- It carries a mower's flat blade on the motor shaft, at 2,800 rpm.
- Datum: the shaft's shoulder; distances run down toward the lawn.
- Shaft: 10 mm across above the shoulder and 7.98 mm below it, ending at 10.5 mm, with an M4 thread in its end. A 2 mm wide key lies from 1 to 9 mm, its top 4.8 mm from the axis. The M4 screw has a 10 mm washer.
- Blade: 0.85 mm thick, upper face at 9.15 mm, with a 14.2 mm bore and four 5.5 mm holes on a 32 mm circle. M5 × 8 screws come from below on 1 mm washers.
- A fixed collar, 52 mm inside, surrounds the hub down to 5 mm.
- Torque 0.4 N m at peak; a push of 100 N from below.
- Wet grass; the blade is changed often.
- 8,000 a year.

At 2,800 rpm the blade must run true, so its seat, its centring spigot and the shaft bore are turned in one chucking. Aluminium 6061-T6 cuts fast and is light; 8,000 a year suits bar work.

The flange is 42 mm across, which leaves 5 mm to the fixed collar. It is 7 mm thick, so the M5 screws engage over 8 − 1 − 0.85 = 6.15 mm of thread.

A 14 mm spigot centres the blade with 0.2 mm of play and passes 1 mm through it. It ends at 11 mm, half a millimetre beyond the shaft, so the M4 screw's washer clamps the hub up against the shoulder and not against the shaft's end. A 16 mm neck reaches up to that shoulder.

The keyway runs through, for broaching. At 0.4 N m the key presses with about 91 N on 0.8 × 8 mm, or 14 MPa. A push from below goes straight into the shoulder.

The part in FreeCAD (millimetres):

```python
"""Blade hub. z runs up from the blade's underside; the shaft's shoulder lies at z = 10."""

import math
import FreeCAD as App
import Part
from FreeCAD import Vector

HUB_CHAMFER = 0.4
BLADE_THICK = 0.85
BLADE_CIRCLE, BLADE_SPIGOT, BLADE_HUB_D, BLADE_HUB_THICK, BLADE_HUB_TOP = 32, 14, 42, 7, 10
SPINDLE_D = 8
KEY_WIDTH = 2
KEYWAY_TOP = 5


def half_section(points):
    """A face to revolve about z: the polygon through these (r, z)."""
    corners = [Vector(r, 0, z) for r, z in points]
    return Part.Face(Part.makePolygon(corners + corners[:1]))


def block(x, y, z):
    """A box between two values of each axis."""
    return Part.makeBox(x[1] - x[0], y[1] - y[0], z[1] - z[0], Vector(x[0], y[0], z[0]))


def circle_of(diameter, start=0):
    """Four places on a bolt circle."""
    return [(diameter / 2 * math.cos(math.radians(start + 90 * k)), diameter / 2 * math.sin(math.radians(start + 90 * k))) for k in range(4)]


SPIGOT_END, BLADE_HUB_NECK = -1, 16

flange_top, r, c = BLADE_THICK + BLADE_HUB_THICK, BLADE_HUB_D / 2, HUB_CHAMFER
hub = half_section([(SPINDLE_D / 2, SPIGOT_END), (BLADE_SPIGOT / 2 - c, SPIGOT_END), (BLADE_SPIGOT / 2, SPIGOT_END + c), (BLADE_SPIGOT / 2, BLADE_THICK),
                    (r - c, BLADE_THICK), (r, BLADE_THICK + c), (r, flange_top - c), (r - c, flange_top), (BLADE_HUB_NECK / 2, flange_top),
                    (BLADE_HUB_NECK / 2, BLADE_HUB_TOP), (SPINDLE_D / 2 + c, BLADE_HUB_TOP), (SPINDLE_D / 2, BLADE_HUB_TOP - c)]
                   ).revolve(Vector(0, 0, 0), Vector(0, 0, 1), 360)
for x, y in circle_of(BLADE_CIRCLE):  # M5
    hub = hub.cut(Part.makeCylinder(2.5, BLADE_HUB_TOP - SPIGOT_END, Vector(x, y, SPIGOT_END)))
hub = hub.cut(block((0, KEYWAY_TOP), (-KEY_WIDTH / 2, KEY_WIDTH / 2), (SPIGOT_END, BLADE_HUB_TOP)))

result = hub.removeSplitter()
Part.show(result)
```
